The main board of a cleaning robot sheds about 3 W while it charges the battery, from a few small spots on a board of 130 × 66 mm. This part lies under the board and evens that heat out, so that no spot bakes the battery pocket below.

Datum: the centre of the board's underside.
- Four posts, 5.4 mm in diameter, rise to the board at x = ±48, y = ±14 mm. The part lies on their shoulders, 3.0 mm below the board.
- A soft, insulating heat-conducting pad, at least 1 mm thick, fills the space between part and board.
- Socket pins stick out under the board's rim: stay 10 mm inside its edges.
- Indoor air, no load but the pad's light pressure.
- 40,000 a year.

Heat has to travel sideways, so conductivity decides the material. The part is a flat plate of aluminium 5052-H32, 108 × 42 × 1.5 mm, which stays 11 mm inside the board's ends and 12 mm inside its long edges.

If 3 W enters in the middle, half flows each way through 42 × 1.5 = 63 mm². Shed evenly over 54 mm, it raises the middle by 1.5 × 0.054 / (138 × 63e-6) / 2, or about 5 K, over the ends. Steel, with about a third of the conductivity, would give some 13 K.

The 1.5 mm thickness leaves 1.5 mm for the pad. Four 5.6 mm holes drop over the posts with 0.1 mm all round, so the plate needs no fixing of its own: board and pad keep it from lifting. Outline, with 3 mm corners, and holes are stamped in one stroke of a compound die, which keeps them true to each other. Tumbling takes off the burr that could pierce the pad.

The part in CadQuery (millimetres):

```python
"""Heat spreader. Its underside is at z = 0, which lies 3.0 mm below the board's underside."""

import cadquery as cq

SMALL_BOSS = 5.4
BOARD_HOLES = [(x, y) for x in (-48, 48) for y in (-14, 14)]
SPREADER = (108, 42, 1.5)
SPREADER_HOLE = SMALL_BOSS + 0.2

width, height, thickness = SPREADER

result = (
    cq.Workplane("XY")
    .box(width, height, thickness, centered=(True, True, False))
    .edges("|Z")
    .fillet(3)
    .faces(">Z")
    .workplane(origin=(0, 0, thickness))
    .pushPoints(BOARD_HOLES)
    .hole(SPREADER_HOLE)
)
```
